A robot's round skirt has a hatch at the back. This part sits inside the skirt under the opening: the hatch shuts on it, its lower lock grips it, and it holds the switch that tells whether the hatch is shut. Heights are above the floor, depths inward from the skirt's outside.

- Skirt and hatch: radius 266 mm, 2.8 mm thick. The opening's lower edge is at 116.5 mm, the hatch's at 118 mm.
- Free height: 102 to 129 mm, but only from 103.4 mm over two Ø22 sonars, which sit in the skirt at 92 mm, 9° either side of the middle.
- Lock: in the middle at 158 mm. Its cam, which reaches 50 mm from the lock's axis and is 16 wide, turns a quarter to point down, from either side, with its near face 30.2 mm deep.
- Switch: Ø8 barrel at 121 mm, 24° left of the middle, pressed by the hatch's inner face.
- A hand pushes the hatch with 50 N.
- 120 a year.

Three jobs on one curved wall would mean three brackets to align. Printed in PA12 they are one piece, and their positions cannot drift apart.

The base is a strip 6 mm thick that follows the skirt's inside, with 0.15 mm left for glue. It is bonded over 13 mm below the opening, and laps 8 mm behind the hatch, so a push ends on solid plastic. It runs 220 mm, from 170 mm left of the middle to 50 mm right.

Its lower edge, at 116.5 - 13 = 103.5 mm, clears the two sonars by only 0.1 mm. A PA12 print is true to about 0.3 mm, so the strip as drawn can stand in their way. The edge must be raised by 1 mm, to 104.5 mm: that leaves 1.1 mm over the sonars, and 12 mm to bond.

Under the lock a block reaches inward to 30.1 mm, just short of the cam. Its face falls away by 1.9 mm over the last 14 mm on each side. The cam therefore finds a ramp from whichever way it turns, and draws the hatch in. The block lies 37 to 48 mm below the lock's axis, within the cam's reach.

The switch sits in a small boss with an 8.3 mm through-bore, which leaves room for glue round the barrel.

The model, in CadQuery:

```python
"""Hatch sill. It carries the door switch too."""

import cadquery as cq

BOND = 0.15  # glue line
SKIRT_WALL = 2.8
SKIRT_ROWS = [(232, 10), (249, 30), (260, 54), (266, 98), (266, 160), (263, 225), (254, 312), (240, 412), (223, 512), (198, 640), (177, 720), (153, 788), (131, 842), (109, 892), (102, 907)]  # radius, height
HATCH_BOTTOM = 118
HATCH_GAP = 1.5
REBATE = (13, 8, 6)
SILL_Y = (-170, 50)
LOCK_Z = 158
LOCK_GRIP = 30.2
LOCK_CAM = 50
DOOR_SWITCH = (8, 12)
DOOR_SWITCH_ANGLE = -24


def skirt_points(inset=0):
    """Points along the skirt's side: radius, height."""
    outside = cq.Edge.makeSpline([cq.Vector(r, z, 0) for r, z in SKIRT_ROWS])
    points = []
    for k in range(49):
        p, t = outside.positionAt(k / 48), outside.tangentAt(k / 48)
        points.append((p.x - t.y * inset, p.y + t.x * inset))
    return points


def on_skirt(z, azimuth=0, inset=0):
    """A place on the skirt at that height and angle from the back: its z points out, its x upward."""
    line = cq.Edge.makeSpline([cq.Vector(r, h, 0) for r, h in skirt_points(inset)])
    low, high = 0, 1
    for _ in range(24):
        middle = (low + high) / 2
        low, high = (middle, high) if line.positionAt(middle).y < z else (low, middle)
    p, t = line.positionAt(low), line.tangentAt(low)
    plane = cq.Plane(origin=(p.x, 0, z), xDir=(t.x, 0, t.y), normal=(t.y, 0, -t.x))
    return cq.Location((0, 0, 0), (0, 0, 1), azimuth) * cq.Location(plane)


def skirt_body(inset=0):
    points = skirt_points(inset)
    return (
        cq.Workplane("YZ")
        .spline(points)
        .lineTo(0, points[-1][1])
        .lineTo(0, points[0][1])
        .close()
        .revolve(360, (0, 0), (0, 1))
    )


LOCK = on_skirt(LOCK_Z) * cq.Location((0, 0, 0), (0, 0, 1), 180)  # x toward the keeper
DOOR_SWITCH_AT = on_skirt(HATCH_BOTTOM + 3, DOOR_SWITCH_ANGLE, SKIRT_WALL)

# A length of strip behind the opening's lower edge
bonded, lap, t = REBATE
bottom = HATCH_BOTTOM - HATCH_GAP - bonded
top = HATCH_BOTTOM + lap
strip = (
    skirt_body(SKIRT_WALL + BOND)
    .cut(skirt_body(SKIRT_WALL + BOND + t))
    .intersect(
        cq.Workplane("XY")
        .box(300, SILL_Y[1] - SILL_Y[0], top - bottom, centered=False)
        .translate((0, SILL_Y[0], bottom))
    )
)

# The keeper, whose ramps the cam rides up from either side
keeper = (
    cq.Workplane("YZ", origin=(LOCK_CAM - 13, 0, 0))
    .polyline([
        (-25, -SKIRT_WALL - t),
        (-25, 2 - LOCK_GRIP),
        (-11, 0.1 - LOCK_GRIP),
        (11, 0.1 - LOCK_GRIP),
        (25, 2 - LOCK_GRIP),
        (25, -SKIRT_WALL - t),
    ])
    .close()
    .extrude(bonded - 2)
)

barrel, boss = DOOR_SWITCH
switch_plane = cq.Workplane(cq.Plane(DOOR_SWITCH_AT))
switch_boss = switch_plane.workplane(offset=-1).rect(boss, boss + 2).extrude(-(boss - 1))
switch_bore = switch_plane.workplane(offset=1).circle(barrel / 2 + BOND).extrude(-(boss + 2))

sill = (
    strip
    .union(cq.Workplane(obj=keeper.val().moved(LOCK)))
    .union(switch_boss)
    .cut(switch_bore)
)

result = sill
```
